The drum of an external-rotor fan motor turns with its shaft, and this part joins the two. Datum: the outside of the drum's floor, with distances measured into the drum.
- Drum floor: steel sheet 1.5 mm thick with a 14.04 mm hole.
- Shaft: its end is 7.035 mm across, from 0.5 to 14 mm; there it steps up to 8 mm.
- A ball bearing's inner ring, 8 mm bore and 12.5 mm outside, must rest at 14 mm. Its outer ring stands still and must not be touched.
- Fixed motor parts begin at 4.5 mm, outside a 30 mm circle.
- At most 3 mm may stand out beyond the drum's floor.
- The rotor weighs about 14 N, with a horizontal shaft, at 2,550 rpm. The driving torque does not pass through here.
- 20,000 a year.

Since no driving torque passes, the joint only has to keep the drum square and true on the shaft. A turned piece in mild steel S235 suits that, because its collar can be rolled over cold without cracking.

A 14 mm spigot fills the drum's hole. Inside, a flange 22 mm across and 2 mm thick lies on the floor and holds it square; outside, the collar is rolled out to 16.5 mm and clamps the sheet. It stands out by only 0.8 mm.

The bore is 7 mm, so the shaft goes in with 0.035 mm of interference over 13 mm of length. The nose ends at 14 mm, and that one face stops both the shaft's step and the bearing. It is 12 mm across, less than the inner ring's 12.5 mm, so it stays clear of the outer ring.

The model, in CadQuery:

```python
"""Rotor hub. Its collar is rolled over the floor of the drum, here called the cup.

The outside of that floor is at z = 37, not 0, and z runs into the drum.
"""

import cadquery as cq

LOWER_BEARING_Z = 51
HUB_BORE = 7
CUP_Z = 37
CUP_T = 1.5
HUB_SPIGOT, HUB_FLANGE, HUB_NOSE, HUB_HEAD, HUB_HEAD_H, HUB_RECESS = 14, 22, 12, 16.5, 0.8, 11


def round_part(points):
    """A solid turned about z from (radius, z) points."""
    return cq.Workplane("XZ").polyline(points).close().revolve(360, (0, 0, 0), (0, 1, 0))


riveted = True

bore, spigot, recess, floor = HUB_BORE / 2, HUB_SPIGOT / 2, HUB_RECESS / 2, CUP_Z + CUP_T
if riveted:
    collar = [(recess, CUP_Z - HUB_HEAD_H), (HUB_HEAD / 2, CUP_Z - HUB_HEAD_H), (HUB_HEAD / 2, CUP_Z), (spigot, CUP_Z)]
else:
    tip = CUP_Z - round(HUB_HEAD_H * (HUB_HEAD**2 - HUB_RECESS**2) / (HUB_SPIGOT**2 - HUB_RECESS**2), 1)
    collar = [(recess, tip), (spigot, tip)]

result = round_part([(bore, CUP_Z), (recess, CUP_Z), *collar, (spigot, floor), (HUB_FLANGE / 2, floor), (HUB_FLANGE / 2, floor + 2), (HUB_NOSE / 2, floor + 2), (HUB_NOSE / 2, LOWER_BEARING_Z), (bore, LOWER_BEARING_Z)])
```
